An ultrasonic horn shakes a bonding wedge along the horn's axis. Datum: where the wedge crosses that axis; y to the rear.

1. 100 kHz, 4 W, from piezo rings (11 mm outside, 5 mm bore) pressed against the rear end at y = 51 by an M4 bolt on the axis.
2. The wedge has a 1.585 mm shank and must be exchangeable. Its foot is 22 mm below the axis.
3. Wire, 25 µm thick, comes down to that foot at 45 degrees from behind, so it meets the axis at y = 22 and must pass.
4. The holder's front face is at y = 34.5, with a 13 mm bore, four M2 threads on a 17 mm circle at 45 degrees, and two 2 mm dowels level at 8.5 mm from the axis. It must take up little vibration.
5. Clamp jaws stand 3.5 mm to each side of the axis from y = 2 to 8.
6. Bond force at the wedge: up to 2.1 N.
7. 60 a year.

Titanium grade 2 loses little energy and carries sound at about 4,800 m/s, so half a wave at 100 kHz is 24 mm. With a node planned at y = 10, the next lies at y = 34. The only support is there: a flange 21 mm across and 1 mm thick, which rests on the holder's face at 34.5. Behind it the 11 mm barrel runs free in the 13 mm bore.

In front the horn tapers from 7.6 to 4 mm. The section falls from 95 mm² at the barrel to 12.6 mm² at the nose, which raises the stroke at the wedge. The slim nose also passes between the jaws.

The wedge stands in a reamed 1.6 mm hole and is held by an M1.6 screw from the front. A 1.2 mm hole at 45 degrees lets the wire through. All but the cross holes and the flange's holes is turned in line from bar. The true resonance has to be measured.

The model, in FreeCAD:

```python
"""Horn."""

import math
import FreeCAD as App
import Part
from FreeCAD import Vector

PITCH = {1.6: 0.35, 2: 0.4, 2.5: 0.45, 3: 0.5, 4: 0.7, 5: 0.8, 6: 1, 8: 1.25, 10: 1.5, 12: 1.75}
CLEARANCE = {1.6: 1.8, 2: 2.4, 2.5: 2.9, 3: 3.4, 4: 4.5, 5: 5.5, 6: 6.6, 8: 9}
UP = Vector(0, 0, 1)
FRONT = Vector(0, -1, 0)
REAR = Vector(0, 1, 0)


def circle(count, radius, start=0, about=(0, 0)):
    turns = [math.radians(start + 360 * k / count) for k in range(count)]
    return [(about[0] + radius * math.cos(a), about[1] + radius * math.sin(a)) for a in turns]


HORN_Z = 22
BARREL_D = 11
HORN_Y = (-3.3, 51)
NODE_Y, NODE_FLANGE_D, NODE_FLANGE_T = 34, 21, 1  # the transducer is held at this node alone
NODE_SCREWS, NODE_DOWELS = circle(4, 8.5, 45), circle(2, 8.5)
WIRE_ANGLE = 45
WIRE = Vector(0, math.cos(math.radians(WIRE_ANGLE)), math.sin(math.radians(WIRE_ANGLE)))  # up along the wire, from the wedge's foot


def turned(profile):
    """Revolves a profile of (radius, place along the y axis)."""
    points = [Vector(r, y, 0) for r, y in profile]
    face = Part.Face(Part.makePolygon(points + points[:1]))
    return face.revolve(Vector(0, 0, 0), Vector(0, 1, 0), 360)


def drill(body, points, out, d, depth):
    """Drills from each point into the body, against the direction out."""
    for point in points:
        body = body.cut(Part.makeCylinder(d / 2, depth, point - out * depth, out))
    return body


def tap(body, points, out, m, depth, through=False):
    """A thread at its major diameter; a blind one has two pitches of core hole under it."""
    body = drill(body, points, out, m, depth)
    if not through:
        body = drill(body, points, out, m - PITCH[m], depth + 2 * PITCH[m])
    return body


def clear(body, points, out, m, depth):
    return drill(body, points, out, CLEARANCE[m], depth)


def make_horn():
    y0, y1 = HORN_Y
    r = BARREL_D / 2
    near, far = NODE_Y - NODE_FLANGE_T / 2, NODE_Y + NODE_FLANGE_T / 2
    horn = turned([(0, y0), (2, y0), (2, 3), (3.8, near), (NODE_FLANGE_D / 2, near), (NODE_FLANGE_D / 2, far), (r, far), (r, y1), (0, y1)])
    horn = clear(horn, [Vector(x, near, z) for x, z in NODE_SCREWS], FRONT, 2, NODE_FLANGE_T)
    horn = drill(horn, [Vector(x, near, z) for x, z in NODE_DOWELS], FRONT, 2, NODE_FLANGE_T)  # H7
    horn = tap(horn, [Vector(0, y1, 0)], REAR, 4, 8.5)
    horn = drill(horn, [Vector(0, 0, 2)], UP, 1.6, 4)  # H7, for the wedge
    horn = tap(horn, [Vector(0, y0, 0)], FRONT, 1.6, -y0, True)
    horn = drill(horn, [Vector(0, 0, -HORN_Z) + WIRE * 40], WIRE, 1.2, 18)  # the wire passes through
    return horn.removeSplitter()


result = make_horn()
Part.show(result)
```
